- Soft gripping face in the palm of a prosthetic hand. The fingers press cups, handles and tools against it.
- Datum: centre of the wrist ring, in a plane tilted by 38° to the wrist axis; x roughly toward the elbow, thumb at -y.
- Palm: a rounded recess from about x = -81 to 5 and y = -34 to 33. Its floor follows the palm's curved skin, 1.6 mm below it, and its walls lean outward by 18°.
- Gaps between the fingers lie beyond the -x end.
- Load: objects up to 0.5 kg, pressed with a few newtons; rubbing and knocks.
- Rain, sweat and kitchen splashes, 0 to 40 °C.
- 12 a year, by hand, without steel tools.

It has to give under a cup and not slide, so it is polyurethane rubber of 70 Shore A. A weighed charge is pressed by hand in a printed mould, which leaves no gate mark on the gripping face.

The face is a cushion. It is nearly flat round its crown and falls toward a rim that stands 0.6 mm above the palm. Only beside the thumb, where the palm swells, does it rise, to about 1.5 mm above the crown; there an object can touch the hard palm too. Everywhere else it meets rubber first, and the low rim gives little to catch on. The underside repeats the palm's skin, 1.6 mm deep, so the glue film is even.

The walls lean with the recess, at 18°. That lets the pad out of its mould and centres it when it is glued in. It is made to the nominal outline, and the recess is cut 0.2 mm larger all round.

Three shallow creases, about 12 mm long and 0.8 mm deep, lead toward the gaps between the fingers and run out at both ends.

The model, in CadQuery:

```python
"""Palm pad."""

import math
import cadquery as cq

DIGITS = {
    "Index": dict(at=(-100, -27, -40), fan=-2, width=19, back=10, front=13),
    "Middle": dict(at=(-100, -5.5, -40), fan=1, width=20, back=10, front=13),
    "Ring": dict(at=(-94, 15.5, -37), fan=6, width=18, back=9.5, front=12.5),
    "Little": dict(at=(-81, 34.5, -29), fan=12, width=16, back=8.5, front=11.5),
    "Thumb": dict(at=(-36, -35, 34.5), width=24, back=11, front=15),
}
FINGERS = [name for name in DIGITS if name != "Thumb"]
THUMB_TILT, THUMB_TURN, THUMB_LEAN = 18, 11, 22  # outward, across the palm, toward the fingers
THUMB_BEVELS = ((24, 24), (28, 22))
DIGIT_FULLNESS = 2.6
RING_T = 4
WRIST_FACE = RING_T / 2
PALM_ROWS = [
    (-108, -28, 33, -42, -33, 3, 4),
    (-96, -29, 34, -43, -31, 3, 4),
    (-86, -33, 37, -46, -23, 3, 4),
    (-74, -37, 41, -49, -11, 2.8, 3.5),
    (-62, -39, 42, -46, 1, 2.6, 3),
    (-50, -39, 41, -41, 12, 2.5, 2.2),
    (-38, -38, 39, -37, 23, 2.3, 1.2),
    (-25, -36, 36, -35, 31, 2.1, 0.3),
    (-12, -34, 34, -34, 34, 2, 0),
    (0, -34, 34, -34, 34, 2, 0),
]
KNUCKLE_ROWS = [(-60, -8, -18, -4, 0), (-40, -3, -6, 0, 0), (-22, 1, 0.5, 2, 0), (-3, 0, 0, 0, 0), (30, 0, 0, 0, 0)]
INDEX_KNUCKLE_ROWS = [(-64, -2, -24, 8, -5), (-44, 3, -8, 8, -2), (-23, 5, 4, 4, 0), (-3, 0, 0, 0, 0), (30, 0, 0, 0, 0)]
MOUND_ROWS = [(-62, 0, 4, 16, 6), (-42, 8, 14, 23, 4), (-22, 7, 11, 14, 2), (-4, 1, 3, 1.5, 0), (6, 0, 0, 0, 0)]
KNUCKLE_BLEND = (4, 10)
MOUND_BLEND = 14
PALM_PAD_TILT, PALM_PAD_SUNK = 38, 1.6
PALM_PAD_DRAFT, PALM_PAD_SPAN = 18, (28, 48)  # the walls of its recess lean outward, between these heights
PALM_PAD = [(-76, -27), (-81, -18), (-79, -3), (-69, 17), (-56, 30), (-43, 33), (-27, 29), (-12, 25), (-1, 20), (3, 8), (5, -6), (1, -13), (-10, -14), (-21, -17), (-31, -24), (-41, -31.5), (-53, -34.5), (-65, -33)]
PALM_PAD_CROWN, PALM_PAD_FULLNESS, PALM_PAD_RIM = (-48, 0, 44.5), 3.5, 0.6  # the crown of the pad's dome, in its frame; how full that is; how far its rim stands proud
CREASES, CREASE_D, CREASE_DEPTH = [(-79, -15, -4), (-74, 3, -10), (-65.5, 19, -18)], 3, 0.8  # start and slant of the pad's creases, which lead to the gaps between the fingers
CREASE_L = 15


def sin(degrees):
    return math.sin(math.radians(degrees))


def cos(degrees):
    return math.cos(math.radians(degrees))


def tan(degrees):
    return math.tan(math.radians(degrees))


def turn_about(axis, degrees):
    return cq.Location((0, 0, 0), axis, degrees)


def steps(start, end, count):
    return [start + (end - start) * k / count for k in range(count + 1)]


def row_at(rows, x):
    """The sizes at x, on curves that pass through the rows and never overshoot them."""
    x = min(max(x, rows[0][0]), rows[-1][0])
    k = min(sum(row[0] <= x for row in rows), len(rows) - 1) - 1
    span = rows[k + 1][0] - rows[k][0]
    t, sizes = (x - rows[k][0]) / span, []
    for column in range(1, len(rows[0])):
        near = [min(max(i, 0), len(rows) - 2) for i in (k - 1, k, k + 1)]
        rates = [(rows[i + 1][column] - rows[i][column]) / (rows[i + 1][0] - rows[i][0]) for i in near]
        p, q = (2 * a * b / (a + b) * span if a * b > 0 else 0 for a, b in zip(rates, rates[1:]))
        sizes.append((1 - t) ** 2 * ((1 + 2 * t) * rows[k][column] + t * p) + t * t * ((3 - 2 * t) * rows[k + 1][column] + (t - 1) * q))
    return sizes


def outline(x, points):
    edge = cq.Edge.makeSpline([cq.Vector(x, y, z) for y, z in points], periodic=True, parameters=list(range(len(points) + 1)))
    return cq.Wire.assembleEdges([edge])


def pipe(path, diameter):
    return cq.Solid.sweep(cq.Wire.makeCircle(diameter / 2, path.positionAt(0), path.tangentAt(0)), [], path)


def seat_of(name):
    """In the arm's frame: the digit's seat on the palm."""
    d = DIGITS[name]
    if name == "Thumb":
        turned = turn_about((1, 0, 0), THUMB_TILT) * turn_about((0, 0, 1), -THUMB_TURN) * turn_about((0, 1, 0), -90 - THUMB_LEAN)
    else:
        turned = turn_about((0, 0, 1), 180 - d["fan"])
    return cq.Plane(cq.Location(d["at"]) * turned)


def oval_depth(y, z, half, under, over, fullness):
    """About how far (y, z) lies outside an oval."""
    high = over if z > 0 else under
    u, v = abs(y) / half + 1e-9, abs(z) / high + 1e-9
    r = (u**fullness + v**fullness) ** (1 / fullness)
    return (r - 1) / math.hypot((u / r) ** (fullness - 1) / half, (v / r) ** (fullness - 1) / high)


def ease(t):
    t = min(max(t, 0), 1)
    return t * t * (3 - 2 * t)


def blend(a, b, radius):
    """The union of two depths, with a fillet."""
    return min(a, b) - max(radius - abs(a - b), 0) ** 3 / (6 * radius**2) * 1.5


def stub(name):
    """The depth outside the knuckle or mound that carries a digit."""
    d, seat = DIGITS[name], seat_of(name)
    rows = {"Thumb": MOUND_ROWS, "Index": INDEX_KNUCKLE_ROWS}.get(name, KNUCKLE_ROWS)
    axes = [axis.toTuple() for axis in (seat.xDir, seat.yDir, seat.zDir)]
    gains = {}

    def depth(point):
        x, y, z = (sum(a * (p - o) for a, p, o in zip(axis, point, d["at"])) for axis in axes)
        near = round(x, 2)
        if near not in gains:
            gains[near] = row_at(rows, near)
        width, back, front, aside = gains[near]
        back = d["back"] + back
        flank = oval_depth(y - aside, z - max(4 - back, 0), (d["width"] + width) / 2, max(back, 4), d["front"] + front, DIGIT_FULLNESS - 0.5 * ease(-x / 30))
        if name == "Thumb":
            flank = -blend(-flank, 2.5 - x - max(z, 0) * tan(THUMB_BEVELS[0][0]), 5)
        return -blend(-flank, x - rows[0][0], 12)

    return depth


def palm_section(x, stubs):
    """The palm's outline at x: its core, with the knuckles and the thumb's mound blended in."""
    y0, y1, z0, z1, fullness, rise = row_at(PALM_ROWS, x)
    middle, half, high = (y0 + y1) / 2, (y1 - y0) / 2, (z1 - z0) / 2
    fade = ease((-x - WRIST_FACE) / 20)
    fillet_size = KNUCKLE_BLEND[0] + (KNUCKLE_BLEND[1] - KNUCKLE_BLEND[0]) * ease((x + 88) / 30)

    def level(y):
        return (z0 + z1) / 2 + rise * (y / half + (y / half) ** 2)

    def depth(y, z):
        core = body = oval_depth(y - middle, z - level(y), half, high, high, fullness)
        for name in FINGERS:
            body = blend(body, stubs[name]((x, y, z)), fillet_size)
        return core + fade * (blend(body, stubs["Thumb"]((x, y, z)), MOUND_BLEND) - core)

    points, spread = [], fade * max(half - 0.6 * high - 2, 0)
    for angle in steps(-90, 270, 120):
        y, out = middle + spread * cos(angle), 0
        dy, dz = cos(angle) * (1 - 0.7 * fade * sin(angle) ** 2), sin(angle)
        for _ in range(60):
            gap = depth(y + dy * out, level(y) + dz * out)
            out -= max(gap, -6) * 0.8
            if abs(gap) < 0.003:
                break
        points.append(cq.Vector(y + dy * out, level(y) + dz * out, 0))
    quarters = [cq.Edge.makeSpline(points[k : k + 31]) for k in range(0, 120, 30)]
    return outline(x, [(p.x, p.y) for quarter in quarters for p in quarter.positions(steps(0, 1, 16)[:-1])])


def palm_skin():
    stubs = {name: stub(name) for name in DIGITS}
    return cq.Solid.makeLoft([palm_section(x, stubs) for x in steps(-WRIST_FACE, PALM_ROWS[0][0] + 4, 30)])


PALM_SKIN = palm_skin()


def top_of(body, x, y):
    line = cq.Edge.makeLine(cq.Vector(x, y, 0), cq.Vector(x, y, 100))
    return max(vertex.Z for vertex in line.intersect(body).Vertices())


def rim_tangents(points):
    """The directions, at the points, of a smooth closed curve through them."""
    knots = [0.0]
    for a, b in zip(points, points[1:] + points[:1]):
        knots.append(knots[-1] + (b - a).Length)
    rim = cq.Edge.makeSpline(points, periodic=True, parameters=knots)
    return [rim.tangentAt(knot, mode="parameter") for knot in knots[:-1]]


def palm_pad_outline(grown=lambda point: 0):
    """The pad's rim in plan, as lengths of one smooth curve. grown tells how far each of its points moves outward."""
    points = [cq.Vector(x, y, 0) for x, y in PALM_PAD]
    points = [p + tangent.cross(cq.Vector(0, 0, -grown(point))) for p, tangent, point in zip(points, rim_tangents(points), PALM_PAD)]
    tangents = rim_tangents(points)
    ends = zip(points, points[1:] + points[:1], tangents, tangents[1:] + tangents[:1])
    return cq.Wire.assembleEdges([cq.Edge.makeSpline([a, b], tangents=[ta, tb]) for a, b, ta, tb in ends])


def palm_pad_prism():
    """Its walls pass through the palm's skin on the pad's rim."""
    skin = palm_under_pad(0)
    height = {point: top_of(skin, *point) for point in PALM_PAD}
    rims = [palm_pad_outline(lambda point: (z - height[point]) * tan(PALM_PAD_DRAFT)).moved(cq.Location((0, 0, z))) for z in PALM_PAD_SPAN]
    return cq.Solid.makeLoft(rims, True)


def palm_under_pad(lift):
    """The palm's skin in the pad's frame, moved toward the pad's face."""
    return PALM_SKIN.moved(cq.Location((0, 0, lift), (0, 1, 0), PALM_PAD_TILT))


def cushion():
    """The palm pad's dome: from its crown it curves down, or beside the thumb a little up, to a rim that follows the palm's skin."""
    skin, crown, rim = palm_under_pad(PALM_PAD_RIM), cq.Vector(*PALM_PAD_CROWN), []
    for point in palm_pad_outline().positions(steps(0, 1, 48)[:-1]):
        x, y = point.x - crown.x, point.y - crown.y
        rim.append((math.degrees(math.atan2(y, x)), math.hypot(x, y), crown.z - top_of(skin, point.x, point.y)))
    rows = sorted((angle + turn, *sizes) for angle, *sizes in rim for turn in (-360, 0, 360))

    def surface(x, y):
        reach, drop = row_at(rows, math.degrees(math.atan2(y, x)))
        share = math.hypot(x, y) / reach
        fall = share**PALM_PAD_FULLNESS if share < 1 else 1 + math.tanh(PALM_PAD_FULLNESS * (share - 1))
        return crown + cq.Vector(x, y, -drop * fall)

    xs, ys = (steps(min(sizes) - middle - 3, max(sizes) - middle + 3, 30) for sizes, middle in zip(zip(*PALM_PAD), PALM_PAD_CROWN))
    face = cq.Face.makeSplineApprox([[surface(x, y) for y in ys] for x in xs], tol=0.03)
    return cq.Solid.extrudeLinear(face, cq.Vector(0, 0, -crown.z / 2))


def crease(dome, x, y, slant):
    """A round groove in the cushion, which runs out at both ends."""
    points = [(x + s * CREASE_L * cos(slant), y + s * CREASE_L * sin(slant)) for s in steps(0, 1, 4)]
    depths = (-0.5, 0.9, 1, 0.5, -0.5)
    return pipe(cq.Edge.makeSpline([cq.Vector(px, py, top_of(dome, px, py) + CREASE_D / 2 - share * CREASE_DEPTH) for (px, py), share in zip(points, depths)]), CREASE_D)


dome = cushion()
pad = (
    cq.Workplane(obj=dome)
    .intersect(cq.Workplane(obj=palm_pad_prism()))
    .cut(cq.Workplane(obj=palm_under_pad(-PALM_PAD_SUNK)))
)
for sizes in CREASES:
    pad = pad.cut(cq.Workplane(obj=crease(dome, *sizes)))

result = pad
```
